- Job: the welded half of a gas joint. It carries gas from a tube and seals on a replaceable flat metal gasket.
- Datum: the joint's axis, and the plane where the part touches the gasket.
- Gasket: 11.9 mm outside, 5.6 mm inside, annealed nickel or 316L; the opposite half seals on a 7.85 mm circle.
- Nut: thrusts 4.8 mm behind the datum with 7 kN. Back bore 9.1 mm, fitted from the tube end; thread bore 12.75 mm must pass over the part. Tightening closes the joint by 0.18 mm, shared by both halves.
- Gasket retainer: clips on an 11.4 mm cylinder just behind the datum.
- Tube: 316L, 6.35 x 0.89 mm, butt welded without filler within 21 mm of the datum; the weld head grips 8 mm of straight cylinder.
- Gas: 351 bar or high vacuum, including dry chlorine; no pockets.
- Quantity: 50,000 a year.

The seal comes first. Each half can sink only 0.09 mm into the gasket, so I use a round bead of 0.8 mm radius, 0.4 mm proud. At that bite 7 kN gives about 390 MPa, enough to make the gasket flow.

The bead's root carries 205 MPa. Annealed 316L yields at 170, so the part is turned from strain-hardened 316L bar of at least 450 MPa, which also welds to the tube.

A 12.65 mm collar takes the thrust and passes the thread. An 8.9 mm neck centres the nut, and a sloped relief keeps the corner radius inside the bore of a centred nut, so that it seats flat.

The 4.6 mm bore nearly matches the tube's, and flares at 120 degrees towards the bead so that purge gas reaches the gasket's edge. The stub has 9.4 mm of straight cylinder. It serves the weld head, and before that the collet that holds the part while the bead is cut last.

The part in CadQuery (millimetres):

```python
"""Gland."""

from math import radians, sqrt, tan
import cadquery as cq

LENGTH = 18.3  # weld face to the bead's crest
STUB_D = 6.35
STUB_LENGTH = 9.6
BORE_D = 4.6  # runs straight through
WELD_EDGE = 0.05  # deburred only, so that the butt closes
NECK_D = 8.9
CONE_ANGLE = 60  # against the axis
RELIEF_WIDTH = 1.0  # keeps the corner radius clear of the nut
RELIEF_ANGLE = 15  # sets the relief's depth
BLEND_R = 0.25  # cone and relief; the same at the head's root, bead and mouth
COLLAR_D = 12.65
COLLAR_WIDTH = 1.8
COLLAR_BACK = 4.8  # from the crest
COLLAR_EDGE_R = 0.3
HEAD_D = 11.4
HEAD_EDGE = 0.4  # lead-in for the clips of a gasket retainer
BEAD_D = 7.85  # circle of the crest
BEAD_HEIGHT = 0.4  # proud of the head's face
BEAD_R = 0.8
MOUTH_ANGLE = 120  # flare from the bead's inner foot to the bore
NECK_Z = STUB_LENGTH + (NECK_D - STUB_D) / 2 / tan(radians(CONE_ANGLE))
SHOULDER_Z = LENGTH - COLLAR_BACK
HEAD_Z = SHOULDER_Z + COLLAR_WIDTH
FACE_Z = LENGTH - BEAD_HEIGHT
RELIEF_D = NECK_D - 2 * RELIEF_WIDTH * tan(radians(RELIEF_ANGLE))
BEAD_WIDTH = 2 * sqrt(BEAD_R**2 - (BEAD_R - BEAD_HEIGHT) ** 2)
MOUTH_D = BEAD_D - BEAD_WIDTH
MOUTH_Z = FACE_Z - (MOUTH_D - BORE_D) / 2 / tan(radians(MOUTH_ANGLE / 2))


def corners(sketch, *points):
    """The vertices of a sketch at these points."""
    nearest = [cq.selectors.NearestToPointSelector((x, y, 0)) for x, y in points]
    return sketch.reset().vertices(sum(nearest[1:], nearest[0]))


def gland_section(crest_z=LENGTH):
    """Half section: x is the radius, y runs along the axis from the weld face to the crest."""
    weld_face = [(BORE_D / 2, 0), (STUB_D / 2, 0)]
    cone = [(STUB_D / 2, STUB_LENGTH), (NECK_D / 2, NECK_Z)]
    neck_end = (NECK_D / 2, SHOULDER_Z - RELIEF_WIDTH)
    relief_root = (RELIEF_D / 2, SHOULDER_Z)
    collar = [(COLLAR_D / 2, SHOULDER_Z), (COLLAR_D / 2, HEAD_Z)]
    head_root = (HEAD_D / 2, HEAD_Z)
    head_edge = (HEAD_D / 2, FACE_Z)
    bead_foot = (MOUTH_D / 2 + BEAD_WIDTH, FACE_Z)
    mouth = [(MOUTH_D / 2, FACE_Z), (BORE_D / 2, MOUTH_Z)]
    outline = (
        cq.Workplane("XY")
        .polyline([*mouth, *weld_face, *cone, neck_end, relief_root, *collar, head_root, head_edge, bead_foot])
        .threePointArc((BEAD_D / 2, crest_z), mouth[0])
        .wire()
    )
    section = cq.Sketch().face(outline.val())
    section = corners(section, *cone, relief_root, head_root, bead_foot, *mouth).fillet(BLEND_R)
    section = corners(section, *collar).fillet(COLLAR_EDGE_R)
    section = corners(section, head_edge).chamfer(HEAD_EDGE)
    section = corners(section, *weld_face).chamfer(WELD_EDGE)
    return section.reset()


result = cq.Workplane("XZ").placeSketch(gland_section()).revolve(360, (0, 0, 0), (0, 1, 0))
```
